- Gear rack for the travel drives of a gantry, laid end to end in runs of nine and of five pieces.
- The seats repeat every 1,398 mm. Each is a milled strip that can be tapped, 30.5 mm wide from the rack's back line. On some tracks a rail's edge stands at that line.
- It meshes with a pinion of module 5, 24 teeth, 20° pressure angle, 36 mm wide. The pinion's pitch line runs 34.5 mm from the back line, and its middle 19.75 mm above the seat.
- The pinion must roll over every joint without a jolt.
- Tooth force: 7.2 kN continuous, 18 kN at peak, both ways, at up to 1.25 m/s.
- Grease from a felt wheel; dusty hall.
- 460 a year.

The pitch must run on across joints. Eighty-nine teeth of module 5 measure 89 × π × 5 = 1,398 mm, exactly one seat. Each piece ends in the middle of a tooth space and is 0.4 mm short, so neighbours never touch. A gauge rack laid over the joint sets the pitch.

At 18 kN the flanks see about 475 × √(18,000 / (36 × 120)) = 970 MPa, so they must be hard. I use C45 bar, 39.5 mm square, with its teeth milled and induction-hardened. Hardening bends a long rack, so it is then straightened, and ground on faces, ends and flanks. The width gives the 36 mm pinion 1.75 mm to spare each side.

Eight M10 screws stand 15 mm from the back, over the seat. Their 17 mm counterbores end 4.7 mm short of the tooth roots, and sink the heads below the face.

The part in build123d (millimetres):

```python
"""Rack."""

import math
from dataclasses import dataclass
from build123d import *

X, Y, Z = Vector(1, 0, 0), Vector(0, 1, 0), Vector(0, 0, 1)
CLEAR = {3: 3.4, 4: 4.5, 5: 5.5, 6: 6.6, 8: 9, 10: 11, 12: 13.5, 16: 17.5, 20: 22, 24: 26}


def tight(d):
    """A bore that is pressed onto a ground shaft: over twice IT6 smaller."""
    return d - (0.03 if d <= 30 else 0.04 if d <= 80 else 0.05)


def facing(origin, normal, along=None):
    """A face that looks along normal."""
    return Plane(origin, x_dir=along or (Y if abs(normal.X) > 0.9 else X), z_dir=normal)


def level(z, normal=Z):
    return facing((0, 0, z), normal)


def grid(xs, ys):
    return [(x, y) for x in xs for y in ys]


def spaced(length, pitch):
    """Even stations along a length, from its middle."""
    return [pitch * (k + 0.5) - length / 2 for k in range(round(length / pitch))]


@dataclass
class Holes:
    """Holes into a face. spot: the diameter and height of a counterbore or spot face above it."""
    face: Plane
    spots: list
    d: float
    depth: float
    kind: str = "drill"  # or "tap", "ream", "notch"
    spot: tuple = None

    def places(self, frame=Location(), above=0):
        return [frame * self.face.location * Pos(x, y, above) for x, y in self.spots]


@dataclass
class Gear:
    module: float
    teeth: int
    width: float
    shaft: float
    key: tuple  # width, and height above the shaft, DIN 6885
    shrink: float = 0  # interference of a hub that goes on hot, and carries the whole torque by it

    @property
    def bore(self):
        return self.shaft - self.shrink if self.shrink else tight(self.shaft)


RACK_SCREWS = 8
RACK, RACK_TEETH, RACK_SCREW_IN = 39.5, 89, 15
RACK_GAP = 0.4  # each length ends in the middle of a tooth space, and short: a gauge rack laid over the joint sets its pitch
TRAVEL_PINION = Gear(5, 24, 36, 55, (16, 4), shrink=0.08)
RACK_PITCH = math.pi * TRAVEL_PINION.module
RAIL_L = RACK_L = RACK_TEETH * RACK_PITCH
RACK_HOLES = Holes(level(27), grid(spaced(RACK_L, RACK_L / RACK_SCREWS), [RACK_SCREW_IN]), CLEAR[10], 29, spot=(17, RACK - 27))
BACKLASH = 0.15


def half_section(points):
    """A sketch through (radius, z) points, to revolve about z."""
    with BuildSketch(Plane.XZ) as sketch:
        Polygon(*points, align=None)
    return sketch.sketch


def drum(face, points):
    """A solid of revolution through (radius, depth) points behind a face."""
    with BuildPart() as solid:
        revolve(half_section([(0, -points[-1][1]), *[(r, -z) for r, z in points[::-1]], (0, -points[0][1])]), Axis.Z)
    return face.location * solid.part


def plugs(face, spots, d, depth):
    """Cylinders that reach into a face; a negative depth stands on it."""
    return [Solid.make_cylinder(d / 2, abs(depth), Plane(face.location * Pos(x, y, min(0, -depth)))) for x, y in spots]


def drill(*patterns):
    cuts = [cut for holes in patterns if holes.kind != "notch" for cut in plugs(holes.face, holes.spots, holes.d, holes.depth)]
    cuts += [cut for holes in patterns if holes.spot for cut in plugs(holes.face, holes.spots, holes.spot[0], -holes.spot[1])]
    cuts += [drum(holes.face, [(holes.d / 2, -1), (holes.d / 2, holes.depth), (holes.d / 50, holes.depth + 0.29 * holes.d)]) for holes in patterns if holes.kind == "notch"]
    if cuts:
        add(cuts, mode=Mode.SUBTRACT)


def frame(origin, normal=Z, along=None):
    return facing(origin, normal, along).location


m, flank = TRAVEL_PINION.module, math.tan(math.radians(20))
half = (RACK_PITCH / 2 + BACKLASH) / 2
with BuildPart() as rack:
    with BuildSketch():
        Rectangle(RACK_L - RACK_GAP, RACK, align=(Align.CENTER, Align.MIN))
        with Locations(*grid(spaced(RACK_L + RACK_PITCH, RACK_PITCH), [RACK - m])):
            Polygon(*[(s * (half + y * flank), y) for s, y in ((-1, -1.25 * m), (1, -1.25 * m), (1, m), (-1, m))], align=None, mode=Mode.SUBTRACT)
    extrude(amount=RACK)
    drill(RACK_HOLES)

result = rack.part
```
